- Backs the rubber safety edge across one end of a robot, and passes its load to two brackets.
- Datum: middle of the beam; x across, y up, depth outward.
- Safety edge: 528 long, 54 high, with a flat back; M5 threads, 11 deep, at x = -210, -70, 70 and 210, reached only from behind. Its cable, in a sleeve of 8, leaves at x = 40, y = 12.
- Brackets: mild steel, welded on behind; their legs stand at 113 to 116 and 170 to 173 on both sides of the middle.
- Worst load: the robot pushes one end of the beam against a wall with all the grip of its wheels, 620 N.
- Room: 20 deep between brackets and edge.
- Rain, spray and road salt.
- Two per robot, 400 a year.

Pushed at its tip, the beam is a cantilever of 85 mm from the outer bracket leg: 620 N × 0.085 m = 53 N m. Box tube of 50 x 20 x 1.5 has a section modulus of about 1,350 mm³ in that direction, so it sees 39 MPa. It is a stock size, gives the edge a flat seat 44 high, and needs only sawing to 516 and drilling in a jig. S235 welds to the brackets and is coated with them.

The edge's screws can be reached only from behind. Each has a 5.5 mm hole in the front wall, and an 11 mm hole opposite it in the rear wall, through which the 9.5 mm head and the key pass. The screws then clamp one wall of 1.5 and don't crush the tube.

The cable crosses through 7.5 mm holes, which grip its 8 mm sleeve. Two 5 mm holes in the underside, 230 from the middle, let water out.

CAD program (FreeCAD, mm):

```python
"""Bumper beam. Its back, which the brackets are welded to, lies on z = 0."""

import FreeCAD as App
import Part
from FreeCAD import Vector

BEAM = (516, 50, 20)
BEAM_WALL = 1.5
BEAM_DRAINS = (-230, 230)
EDGE_SCREWS = (-210, -70, 70, 210)
EDGE_LEAD, EDGE_LEAD_D, EDGE_ACCESS = (40, 12), 7.5, 11  # where the safety edge's lead and screws pass
CLEAR = {2.5: 2.9, 3: 3.4, 4: 4.5, 5: 5.5, 6: 6.6, 8: 9}
UP = Vector(0, 0, 1)
DOWN = Vector(0, 0, -1)


def rounded_bar(length, width, height, radius):
    """A bar along x, centred on the beam's axis, with its long edges rounded."""
    bar = Part.makeBox(length, width, height, Vector(-length / 2, -width / 2, (BEAM[2] - height) / 2))
    return bar.makeFillet(radius, [e for e in bar.Edges if e.BoundBox.XLength > length / 2])


def drill(shape, places, direction, d, depth):
    return shape.cut([Part.makeCylinder(d / 2, depth, p, direction) for p in places])


BEAM_DRAIN_HOLES = [Vector(x, -BEAM[1] / 2, BEAM[2] / 2) for x in BEAM_DRAINS]

beam = rounded_bar(BEAM[0], BEAM[1], BEAM[2], 2 * BEAM_WALL)
beam = beam.cut(rounded_bar(BEAM[0], BEAM[1] - 2 * BEAM_WALL, BEAM[2] - 2 * BEAM_WALL, BEAM_WALL))
beam = drill(beam, [Vector(x, 0, BEAM[2]) for x in EDGE_SCREWS], DOWN, CLEAR[5], BEAM_WALL)
beam = drill(beam, [Vector(x, 0, 0) for x in EDGE_SCREWS], UP, EDGE_ACCESS, BEAM_WALL)
beam = drill(beam, [Vector(*EDGE_LEAD, BEAM[2])], DOWN, EDGE_LEAD_D, BEAM[2])
beam = drill(beam, BEAM_DRAIN_HOLES, Vector(0, 1, 0), 5, BEAM_WALL)

result = beam
Part.show(result)
```
